At each end of an aircraft's centre wing a rib closes the section and meets the removable outer panel. 200 a year.

Datum: leading edge, y aft, z up; the chord is 420 mm. The skins' outer faces lie at z +33/−14 (y 60), +41/−11 (130), +36/−7 (262), +24/−4 (330) and +7/−2 (400). Skins are 1 mm thick, and a nose strip fills the first 14 mm.

Through or into the rib go:
- main spar, 12 mm thick, at y 129.4, with caps 20 × 2 mm above and below
- rear spar, 3 mm thick, at y 329.5
- a 25 mm tube at y 148, z 14, which takes the bending
- the panel's 8 mm pin, sliding in at y 262, z 12, with about 120 N from the panel's twist
- a 12 mm connector with a flat 5 mm ahead of its centre, at y 186, z 15, which must not turn.

The outer face shows when the panel is off.

Nearly everything here is position, in one flat piece, so one laser cut in birch plywood places spars, tube, pin and connector together. I make it 6 mm thick for the pin: 120 N on 8 × 6 mm is 2.5 MPa, which leaves room for wear over many fittings.

The pin's hole is 8.2 mm, so it slides by hand. The connector gets a D-shaped hole, whose flat sets its angle. The tube's hole is 25.2 mm, with glue all round.

Each spar slot runs from mid-depth down, and the spars are slotted to match. The main spar's slot would just graze the tube's hole, by 0.1 mm, so it is opened fully into the hole and leaves no feather edge.

One lightening slot, 68 mm long, lies ahead of the main spar. Behind the tube there is none, so that the wood round the pin carries its load to both spars. The visible face is painted; glue faces are masked.

The part in OpenSCAD (millimetres):

```openscad
// Joint rib.

$fn = 96;

INCIDENCE = 2;
BOND = 0.1;
PLY = 3;
THICK_PLY = 6;
BEAM_PLY = 12;
SKIN = 1;
CHORD = 420;
NOSE_LIP = 14;  // plywood can't take the leading edge's curve: the skins begin on the lips of a sintered strip
TUBE_Y = 148;
TUBE_Z = 14;
TUBE_D = 25;
CENTRE_REAR = 329.5;
CENTRE_CAP = 20;
CAP_T = 2;
CENTRE_SPAR = TUBE_Y - (TUBE_D + BEAM_PLY) / 2 - BOND;
PIN_Y = 262;
PIN_Z = 12;
PIN_D = 8;
PLUG_Y = 186;
PLUG_Z = 15;
PLUG_D = 12;
PLUG_FLAT = 5;

LINING = SKIN + BOND;
TUBE_HOLE = [TUBE_Y, TUBE_Z, TUBE_D + 2 * BOND];
thick = THICK_PLY;
slots = [[40, 108]];
bores = [TUBE_HOLE, [PIN_Y, PIN_Z, PIN_D + 0.2]];
plugs = [[PLUG_Y, PLUG_Z]];
wall = LINING + BOND / 2;
front = NOSE_LIP + BOND;
rear = CHORD - 16;
STEPS = 120;

// 13% thick, with a flat bottom that rises aft at INCIDENCE to the chord.
function wing_shape(s, side) =
    let (u = s * s)
    side > 0
        ? 0.226 * s * (1 - u) * (1 + 0.4 * u)
        : (1 - u) * (tan(INCIDENCE) + SKIN / CHORD) * sqrt(1 - pow(max(1 - u / 0.2, 0), 4));

function outer(s, side) = [CHORD * s * s, CHORD * wing_shape(s, side) + SKIN * s * s];

// [y, z] of the upper (side 1) or lower (-1) surface at share s * s of the chord, wall inside it.
function flat(s, side, wall = 0) =
    let (
        run = outer(min(s + 1e-4, 1), side) - outer(max(s - 1e-4, 0), side),
        p = outer(s, side) + wall * [run[1], -run[0]] / norm(run)
    )
    [p[0], side * p[1]];

// The s at which a surface passes y.
function share(y, side, wall = 0, low = 0, high = 1, count = 32) =
    let (m = (low + high) / 2)
    count == 0 ? m
        : flat(m, side, wall)[0] < y ? share(y, side, wall, m, high, count - 1)
        : share(y, side, wall, low, m, count - 1);

function height(y, side, wall = 0) = flat(share(y, side, wall), side, wall)[1];

function mid(y) = (height(y, 1) + height(y, -1)) / 2;

function curve(side, wall, front, rear) =
    let (a = share(front, side, wall), b = share(rear, side, wall))
    [for (k = [0 : STEPS]) flat(a + (b - a) * k / STEPS, side, wall)];

// The height of a spar web's upper or lower edge.
function edge(y, side, thick, cap = 0) =
    let (wide = cap > 0 ? cap : thick)
    side * min([for (d = [-1, 1]) side * height(y + d * wide / 2, side, LINING)])
        - side * (cap > 0 ? CAP_T + BOND / 2 : 0);

function middle(y, thick, cap = 0) = (edge(y, 1, thick, cap) + edge(y, -1, thick, cap)) / 2;

module outline() {
    low = curve(-1, wall, front, rear);
    top = curve(1, wall, front, rear);
    polygon(concat(low, [for (k = [STEPS : -1 : 0]) top[k]]));
}

// The slot for a spar web, which meets the rib at half its depth, and for its caps.
module web_slot(y, thick, cap = 0) {
    translate([y - thick / 2 - BOND, middle(y, thick, cap) + BOND - 60])
        square([thick + 2 * BOND, 60]);
    if (cap > 0)
        for (side = [1, -1])
            translate([y, edge(y, side, thick, cap) + side * (10 - BOND)])
                square([cap + 2 * BOND, 20], center = true);
}

module lightening_slot(a, b) {
    high = round(0.45 * min([for (y = [a + 8, b - 8]) height(y, 1) - height(y, -1)]));
    translate([(a + b) / 2, mid((a + b) / 2)])
        rotate(atan2(mid(b) - mid(a), b - a))
            hull()
                for (d = [-1, 1])
                    translate([d * (b - a - high) / 2, 0])
                        circle(d = high);
}

// A connector's section: round, with a flat toward the nose.
module flatted(d, flat) {
    intersection() {
        circle(d = d);
        translate([-flat, -d])
            square([2 * d, 2 * d]);
    }
}

rotate([90, 0, 90])
    linear_extrude(thick, center = true)
        difference() {
            outline();
            web_slot(CENTRE_SPAR, BEAM_PLY, CENTRE_CAP);
            // the slot opens into the tube's bore, and leaves no feather edge
            translate([CENTRE_SPAR, middle(CENTRE_SPAR, BEAM_PLY, CENTRE_CAP) + BOND - 10])
                square([TUBE_Y - CENTRE_SPAR, 10]);
            web_slot(CENTRE_REAR, PLY);
            for (s = slots)
                lightening_slot(s[0], s[1]);
            for (b = bores)
                translate([b[0], b[1]])
                    circle(d = b[2]);
            for (p = plugs)
                translate(p)
                    flatted(PLUG_D + 0.3, PLUG_FLAT + BOND);
        }
```
